A drone motor's outer rotor needs a top that joins its magnet ring to the shaft and drives the propeller. From the motor's mounting face, the 4.00 mm shaft has a 5.5 mm collar ending at 22 mm; the steel ring is 28 mm outside up to 18 mm, then has a lip of 26.46 mm diameter up to 19.5 mm; the magnets, between 22.5 and 25.16 mm diameter, must stop at 19.6 mm; coil ends, 20 mm across, reach 21 mm; and the propeller's underside lies at 28 mm, with a pocket 8 mm wide, flats 6.6 mm apart and 3 mm deep. It passes 0.12 N·m at up to 8,000 rpm and must let the coils' cooling air out, and 80,000 a year are wanted.

The cap centres the ring on the shaft, so the shaft's bore and the ring's rebate are turned in one chucking. Aluminium 6061-T6 keeps the spinning mass low. The bore of 3.97 mm presses on the shaft, and the 26.5 mm rebate leaves 0.04 mm on the diameter for adhesive. A ledge at 19.6 mm stops the magnets.

The roof is 2 mm thick and clears the coils by 1 mm. Six vents, 6.4 mm wide, open at the sloping rim. The spokes between them are 3.4 mm at their narrowest, where the torque makes 120 / (6 × 8.8) = 2.3 N each.

An 11 mm boss carries the propeller. Above it a 7.8 mm seat with flats 6.4 mm apart fits the pocket with 0.1 mm a side. It is 2.7 mm high, less than the pocket's depth, so the hub sits on the boss.

The model, in build123d:

```python
"""Bell cap."""

from build123d import *

ARM_ANGLES = (45, 135, 225, 315)
BELL_D = 28
STACK_Z = 7.6
RING_LIP_D = 26.5
MAGNET_H = 12
SEAM_Z = 18
CAP_TOP, CAP_TOP_D, CAP_RIM_Z = 24, 23, 20.4
CAP_UNDER, CAP_ROOM_D, REBATE_Z = 22, 22.8, STACK_Z + MAGNET_H  # the magnets stop on the rebate
CAP_VENTS, CAP_VENT_W, CAP_VENT_R, CAP_VENT_Z, CAP_VENT_CORNER = 6, 6.4, 7.4, 20.7, 2.1
BOSS_D = 11
BOSS_TOP = 28
SEAT_TOP = 30.7
LEAD_IN = 0.3
PROP_SEAT_D, PROP_SEAT_FLATS, PROP_SEAT_H = 8, 6.6, 3  # the usual 8 mm seat with flats
SHAFT_D = 4
PRESS = 0.03
HUB_PLAY = 0.2


def section(points):
    """A turned piece's half section from (diameter, height) corners."""
    with BuildSketch(Plane.XZ) as half:
        Polygon(*[(d / 2, z) for d, z in points], align=None)
    return half.sketch


seat, bore = PROP_SEAT_D - HUB_PLAY, SHAFT_D - PRESS
with BuildPart() as cap:
    revolve(section([(bore, CAP_UNDER + LEAD_IN), (bore + 2 * LEAD_IN, CAP_UNDER), (CAP_ROOM_D, CAP_UNDER), (CAP_ROOM_D, REBATE_Z),
                     (RING_LIP_D, REBATE_Z), (RING_LIP_D, SEAM_Z), (BELL_D, SEAM_Z), (BELL_D, CAP_RIM_Z), (CAP_TOP_D, CAP_TOP),
                     (BOSS_D, CAP_TOP), (BOSS_D, BOSS_TOP), (seat, BOSS_TOP), (seat, SEAT_TOP - LEAD_IN), (seat - 2 * LEAD_IN, SEAT_TOP), (bore, SEAT_TOP)]), Axis.Z)
    with BuildSketch(Plane.XY.offset(CAP_VENT_Z)):
        with PolarLocations(CAP_VENT_R, CAP_VENTS, ARM_ANGLES[0]):
            RectangleRounded(BELL_D / 2, CAP_VENT_W, CAP_VENT_CORNER, align=(Align.MIN, Align.CENTER))
    extrude(amount=CAP_TOP - CAP_VENT_Z, mode=Mode.SUBTRACT)
    with BuildSketch(Plane.XY.offset(BOSS_TOP)):  # the flats that drive the propeller
        with PolarLocations((PROP_SEAT_FLATS - HUB_PLAY) / 2, 2, 90):
            Rectangle(BOSS_D, BOSS_D, align=(Align.MIN, Align.CENTER))
    extrude(amount=PROP_SEAT_H, mode=Mode.SUBTRACT)

result = cap.part
```
